Drops and flakes of aluminium fall from the heated boat in our bench evaporator. Please design a tray that catches them on the chamber's floor and lifts out for cleaning.

Zero is the chamber's axis on the floor plate's top face.
- The tray stands loose in a round recess, 81 mm across and 2 mm deep, on the axis.
- The copper posts of the source end 44.5 mm above the floor, partly over the tray.
- To come out, once the chamber's upper block is off, it is raised a little, moved left, and lifted straight up. There it passes between the source's arms, which end 8 mm left of the axis, and the chamber wall at 95 mm.

It sees high vacuum, drops of molten aluminium of up to 48 mg, and bead blasting about every 50 runs. Gloved fingers must get hold of it. We make 20 a year, on lathes and mills, without press tools.

The way out sets the diameter. Between arms and wall there are 95 - 8 = 87 mm, so an 80 mm tray passes with 7 mm to spare, and it also fits the 81 mm recess.

I spin it from 0.8 mm sheet in 304 stainless. Spinning needs only a turned former on a lathe, which suits 20 a year. The steel stands the hot drops and repeated blasting, and bare it is clean enough for high vacuum.

The tray is 12 mm high. With 2 mm sunk in the floor, its rim stands 10 mm proud for the fingers and stays well below the posts. The corner between floor and wall has a 4 mm outside radius. The sheet flows round it easily in spinning, and there is no sharp inner corner to hold flakes. The tray needs no fixing: the recess keeps it in place.

The part in build123d (millimetres):

```python
"""Drip tray. The origin lies on the axis at the tray's underside, 2 mm below the floor plate's top face."""

from build123d import *

TRAY_D = 80
TRAY_H = 12
TRAY_T = 0.8
TRAY_R = 4
UP = (Align.CENTER, Align.CENTER, Align.MIN)


def rims(piece, diameter):
    """The round edges of that diameter, from the lowest up."""
    return piece.edges().filter_by(GeomType.CIRCLE).filter_by(lambda e: abs(2 * e.radius - diameter) < 0.001).sort_by(Axis.Z)


with BuildPart() as tray:
    Cylinder(TRAY_D / 2, TRAY_H, align=UP)
    fillet(rims(tray, TRAY_D)[0], TRAY_R)
    offset(amount=-TRAY_T, openings=tray.faces().sort_by(Axis.Z)[-1])

result = tray.part
```
